- Needed: insulation between the underside of a battery board and the aluminium plate 3 mm below it. Up to 58.8 V, plate at about 80 °C.
- Coordinates on the plate, from its front left corner: x right, y back. The plate is 52 mm wide and has a notch at x above 45.3 from y = 6.6 to 36.
- The worst spot is a row of soldered socket tails at y = 8.4, x 11.4 to 37.4, whose ends stop 1.2 mm above the metal.
- Metal spacers, 4 mm in diameter, must bear directly on the plate at (2.7, 12.7) and (49.3, 2.8).
- A soft heat pad must touch bare plate from y = 42.5 back, and it bulges about 1.5 mm when squeezed.
- A cable tie passes through a slot above x 1–5.2, y 1.2–3.2, and runs out under the board's edge.
- 100,000 a year, placed by hand.

Only a thin barrier is needed, because air already separates the parts. Self-adhesive polyester of 0.1 mm withstands far more than 58.8 V, bears 80 °C and leaves 1.1 mm under the tails. It is die cut from the roll.

- The film runs from y = 0.5 to 40, so it covers the row of tails and ends 2.5 mm before the pad, clear of its bulge.
- It stays 0.5 mm inside the plate's edges, so a slightly crooked film does not hang over.
- An open notch, 5 x 5.5 mm, leaves at least 0.7 mm round the left spacer. A notch is easier to cut and to strip of waste than a small hole.
- The right side is one straight line at x = 44.8. That keeps it off the antenna notch and the right spacer together.
- The front left corner is cut away under the tie.
- Corners have 1.5 mm radii.

CAD program (build123d, mm):

```python
"""Bottom film."""

from build123d import *

FILM_T, FILM_BACK = 0.1, 40  # the film ends before the heat pad, which lies on the metal
BOTTOM_FILM = [(x, y, 1.5) for x, y in [
    (0.5, FILM_BACK), (0.5, 15.5), (5.5, 15.5), (5.5, 10), (0.5, 10), (0.5, 4), (6, 4), (6, 0.5),
    (44.8, 0.5), (44.8, FILM_BACK)]]
corners = BOTTOM_FILM
thickness = FILM_T

with BuildPart() as sheet:
    with BuildSketch() as outline:
        Polygon(*[(x, y) for x, y, _ in corners], align=None)
        for x, y, radius in corners:
            fillet(outline.vertices().sort_by_distance((x, y, 0))[0], radius)
    extrude(amount=thickness)

result = sheet.part
```
